Turned a quarter turn by the handle of a cabinet lock, this piece swings behind the cabinet's front rim and pulls the door shut against a foam gasket, which has to be squeezed by 2.3 mm and pushes back with up to 240 N at the lock. It sits on an 8 mm square, 4.56 mm long, against a shoulder, and is held by an M6 screw in the square's end. From the spindle's axis, the rim begins at 41 mm and the side wall at 58 mm; with the door shut, the rim's rear face is 0.1 mm in front of the shoulder. The air carries grinding dust, the cam's sliding face is greased, and 60 are needed a year.

The cam is a flat tongue with one sloped edge, laser-cut from 4.76 mm S355. The slope is then ground, and the piece is tumbled and zinc-plated. That thickness is 0.2 mm more than the square is long, so the end screw clamps the cam and doesn't bottom on the square. The hole is 8.2 mm square.

The tongue reaches 52 mm from the axis: 11 mm behind the rim, and 6 mm short of the side wall. It is 24 mm wide, so when turned away it reaches only 12 mm toward the rim and the door swings free.

The leading edge has a 20 degree ramp that leaves 1.5 mm of thickness at the edge. Its rise is 4.76 - 1.5 = 3.26 mm, more than the gasket's 2.3 mm, so the edge gets behind the rim while the gasket is still loose and then draws the door in.

The part in OpenSCAD (millimetres):

```openscad
// Lock cam. The spindle's axis is z, and z = 0 is the face under the end screw;
// the top, z = CAM_T, lies against the shoulder. With the door shut, the rim is toward -x.

$fn = 96;

CAM_T = 4.76;
CAM_L = 52;
CAM_W = 24;
CAM_RAMP = 20;
CAM_LAND = 1.5;
CORNER_R = 2;
SQUARE = 8.2;
eps = 0.01;

side = CAM_W / 2;
ramp = (CAM_T - CAM_LAND) / tan(CAM_RAMP);

module blank() {
    linear_extrude(CAM_T)
        difference() {
            translate([-CAM_L + CORNER_R, -side + CORNER_R])
                offset(r = CORNER_R)
                    square([CAM_L + side - 2 * CORNER_R, CAM_W - 2 * CORNER_R]);
            square(SQUARE, center = true);
        }
}

// draws the door in
module ramp_cut() {
    translate([-CAM_L - eps, 0, 0])
        rotate([90, 0, 90])
            linear_extrude(CAM_L + side + 2 * eps)
                polygon([
                    [side - ramp - eps / tan(CAM_RAMP), CAM_T + eps],
                    [side + eps, CAM_LAND - eps * tan(CAM_RAMP)],
                    [side + eps, CAM_T + eps]
                ]);
}

difference() {
    blank();
    ramp_cut();
}
```
